One shaft joins the rotor bell and the propeller of a small drone motor and turns at up to 40,000 rpm in two bearings of 2 mm bore. With heights from the motor's mounting face, the bearings fill 0 to 2.5 and 10.7 to 13.2 mm; the bell's hub, bored 5.2 mm, lies from 15.0 to 17.3 mm; above it come a propeller hub, 6.3 mm high with a 5 mm bore, and an M5 lock nut 6.9 mm high. It must pass 4.6 N of upward thrust into the underside of the lower bearing, where a 5 mm hole, 3.2 mm deep, gives room, and it should resist bending when a blade strikes the ground. The motor maker needs 8,000 a year.

The 2 mm bearings leave a thin journal, with a section modulus of π x 1.99³ / 32 = 0.77 mm³. Stainless 420 hardened to a yield of about 1,300 MPa takes 1.0 N m there; annealed, at about 350 MPa, it would take 0.27. So the shaft is turned soft, hardened, then ground.

The journal is 1.99 mm, held to h5, and slides through the inner rings, so assembly presses nothing through the balls. Below, a groove for a 1.5 mm E-clip carries the thrust, with room for a 0.2 mm shim. Above, a step at 13.3 mm leaves 0.1 mm of end play.

A 6.2 mm collar stops the bell at 15.0 mm, and the seat above it is 5.23 mm for a 0.03 mm press. The nut clamps propeller and bell against this collar. The stud stays plain to 21.7 mm, where the propeller centres, and is threaded M5 above. A 2.5 mm hole, 8 mm deep, lightens it.

CAD program (FreeCAD, mm):

```python
"""Motor shaft."""

import FreeCAD as App
import Part
from FreeCAD import Vector

BEARING_BORE = 2
JOURNAL_D = BEARING_BORE - 0.01  # h5: it slides through the inner rings with 0.002 to 0.014 of play
STATOR_H = 8
STATOR_Z = 5.2
STATOR_TOP = STATOR_Z + STATOR_H
SEAT_Z = 17.3
BELL_CEILING = 15
HUB_SEAT_D = 5.2
PRESS = 0.03
LEAD_IN = 0.3
COLLAR_D, COLLAR_Z, STEP_D, END_PLAY = 6.2, 14.2, 2.9, 0.1
SHIM_T = 0.2
CLIP_GROOVE_D = 1.5
CLIP_T = 0.4
GROOVE_W = 0.45
SHAFT_END = -1.4
GROOVE_TOP = GROOVE_W - CLIP_T - SHIM_T
STUD_D = 5
STUD_TOP = 30.7
STUD_HOLE_D = 2.5
STUD_HOLE_L = 8


def turned(profile):
    """A face on XZ from corners (diameter, z), to be revolved about Z."""
    points = [Vector(d / 2, 0, z) for d, z in profile]
    return Part.Face(Part.makePolygon(points + points[:1]))


def shaft_profile():
    """From the clip end to the top of the stud."""
    step, seat = STATOR_TOP + END_PLAY, HUB_SEAT_D + PRESS
    return [(JOURNAL_D - LEAD_IN, SHAFT_END), (JOURNAL_D, SHAFT_END + LEAD_IN), (JOURNAL_D, GROOVE_TOP - GROOVE_W), (CLIP_GROOVE_D, GROOVE_TOP - GROOVE_W), (CLIP_GROOVE_D, GROOVE_TOP),
            (JOURNAL_D, GROOVE_TOP), (JOURNAL_D, step), (STEP_D, step), (STEP_D, COLLAR_Z), (COLLAR_D, COLLAR_Z), (COLLAR_D, BELL_CEILING), (seat, BELL_CEILING),
            (seat, SEAT_Z - 0.4), (STUD_D, SEAT_Z - 0.1), (STUD_D, STUD_TOP - 0.5), (STUD_D - 1, STUD_TOP)]


floor = STUD_TOP - STUD_HOLE_L
profile = turned([(0, SHAFT_END), *shaft_profile(), (STUD_HOLE_D, STUD_TOP), (STUD_HOLE_D, floor), (0, floor - 0.3 * STUD_HOLE_D)])
shaft = profile.revolve(Vector(0, 0, 0), Vector(0, 0, 1), 360)

result = shaft
Part.show(result)
```
